In the last stage of a turbomolecular pump, 60 rotor teeth swirl gas along a ring channel in this fixed plate, clockwise from above, up to a backing pressure of 15 mbar; 2,000 are needed a year. From the plate's running face, a 116 mm disc, 3.5 mm thick, turns 0.25 mm above, its teeth 3.2 mm wide and 3 mm long at radius 44 mm, its 52 mm heel down to -2.75 mm; the first stator rests at 4.15 mm with about 1 kN, and a ring's 133.1 mm skirt reaches 1.2 mm lower inside the 136 mm casing. The aluminium body has a 127.1 mm recess, floor at -9 mm and rim at -2 mm, a 3 mm spring pin standing 4 mm proud (90°, radius 56 mm), and load-lock and backing passages at 17° and 163°, radius 44 mm; a 44 mm motor reaches -4 mm.

Gas must enter at the disc's rim and leave without slipping back. The channel is 9 mm wide and 7 mm deep and runs clockwise from an inlet at 125° to the backing hole at 163°. The load-lock hole at 17° joins it a third of the way along. Between outlet and inlet the channel is closed but for a slot 4 mm wide and 3 mm deep, which passes the teeth with 0.4 mm each side and strips off the gas.

Flat lands 9.5 mm wide seal both sides of the channel across the 0.25 mm gap. The pin's hole is blind, so it opens no leak through the land.

A raised rim, 128 mm inside, carries the first stator. Running face and stator seat are turned together, which helps hold the 0.4 mm gap above the disc.

The plate is 6061, like the body, so its 0.1 mm of play stays when warm. The channel is milled after turning.

The model, in CadQuery:

```python
"""Channel plate."""

from math import cos, radians, sin, tan
import cadquery as cq

DECK = 71
EDGE = 0.4
BORE = 136
SLIP = 0.1
PLATE_D, PLATE_Z, PLATE_T, PLATE_BORE = 127, 64, 9, 60
REGEN_GAP = 0.25
DRAG_GAP = 0.4
DISC_D = 116
DISC_T = 3.5
DOWEL = (0, 56)
DOWEL_L = 10
DOWEL_DEPTH = 6
DOWEL_HOLE = 3.6
TOOTH_R = 44
TOOTH_W = 3.2
TOOTH_H = 3
CHANNEL_W, CHANNEL_DEPTH, CHANNEL_START, CHANNEL_TURN, INLET_TURN, PASSAGE_D = 9, 7, 125, 322, 15, 8
STACK_D, STACK_BORE = BORE - SLIP, 128
NEST_D, NEST, NEST_GAP = 133, 1.5, 0.3  # each spacer's skirt gathers the stator halves and centres on the ring below
CHAMFER = 0.6


def polar(r, angle):
    return r * cos(radians(angle)), r * sin(radians(angle))


PASSAGES = [polar(TOOTH_R, a) for a in (CHANNEL_START - CHANNEL_TURN, 180 - CHANNEL_START + CHANNEL_TURN)]


def drilled(d, depth, point=140):
    """A blind hole up from z = 0."""
    tip = depth + d / 2 * tan(radians(90 - point / 2))
    return (
        cq.Workplane("XZ")
        .polyline([(0, 0), (d / 2, 0), (d / 2, depth), (0, tip)])
        .close()
        .revolve(360, (0, 0, 0), (0, 1, 0))
    )


def arc_slot(r, turn):
    """A round-ended groove along an arc that ends at CHANNEL_START."""
    start, middle, end = CHANNEL_START - turn, CHANNEL_START - turn / 2, CHANNEL_START
    inner, outer = r - CHANNEL_W / 2, r + CHANNEL_W / 2
    return (
        cq.Workplane("XY")
        .moveTo(*polar(outer, start))
        .threePointArc(polar(outer, middle), polar(outer, end))
        .tangentArcPoint(polar(inner, end), relative=False)
        .threePointArc(polar(inner, middle), polar(inner, start))
        .tangentArcPoint(polar(outer, start), relative=False)
        .close()
        .extrude(-CHANNEL_DEPTH)
    )


def channel():
    """The regenerative channel, with its inlet from the rim of the lowest disc."""
    link = (
        cq.Workplane("XY")
        .center(*polar((TOOTH_R + DISC_D / 2) / 2, CHANNEL_START))
        .slot2D(DISC_D / 2 - TOOTH_R - 1 + CHANNEL_W + 0.5, CHANNEL_W + 0.5, CHANNEL_START)
        .extrude(-CHANNEL_DEPTH)
    )
    return arc_slot(TOOTH_R, CHANNEL_TURN).union(arc_slot(DISC_D / 2, INLET_TURN)).union(link)


def plate_blank():
    """The channel plate as turned, from its running face. It stands in the body, and its rim carries the stack."""
    ledge, top = DECK + NEST_GAP - PLATE_Z - PLATE_T, REGEN_GAP + DISC_T + DRAG_GAP
    return (
        cq.Workplane("XZ")
        .polyline([
            (PLATE_BORE / 2, -PLATE_T),
            (PLATE_D / 2 - CHAMFER, -PLATE_T),
            (PLATE_D / 2, -PLATE_T + CHAMFER),
            (PLATE_D / 2, ledge),
            (STACK_D / 2, ledge),
            (STACK_D / 2, top - NEST - EDGE),
            (STACK_D / 2 - EDGE, top - NEST),
            (NEST_D / 2, top - NEST),
            (NEST_D / 2, top),
            (STACK_BORE / 2, top),
            (STACK_BORE / 2, 0),
            (PLATE_BORE / 2, 0),
        ])
        .close()
        .revolve(360, (0, 0, 0), (0, 1, 0))
    )


# the stripper, which only the teeth pass
stripper = (
    cq.Workplane("XY")
    .circle(TOOTH_R + TOOTH_W / 2 + DRAG_GAP)
    .circle(TOOTH_R - TOOTH_W / 2 - DRAG_GAP)
    .extrude(-TOOTH_H)
)
passages = cq.Workplane("XY").pushPoints(PASSAGES).circle(PASSAGE_D / 2).extrude(2 * PLATE_T, both=True)
dowel_hole = drilled(DOWEL_HOLE, DOWEL_L - DOWEL_DEPTH + 1, point=118).translate((*DOWEL, -PLATE_T))

result = plate_blank().cut(stripper).cut(channel()).cut(passages).cut(dowel_hole)
```
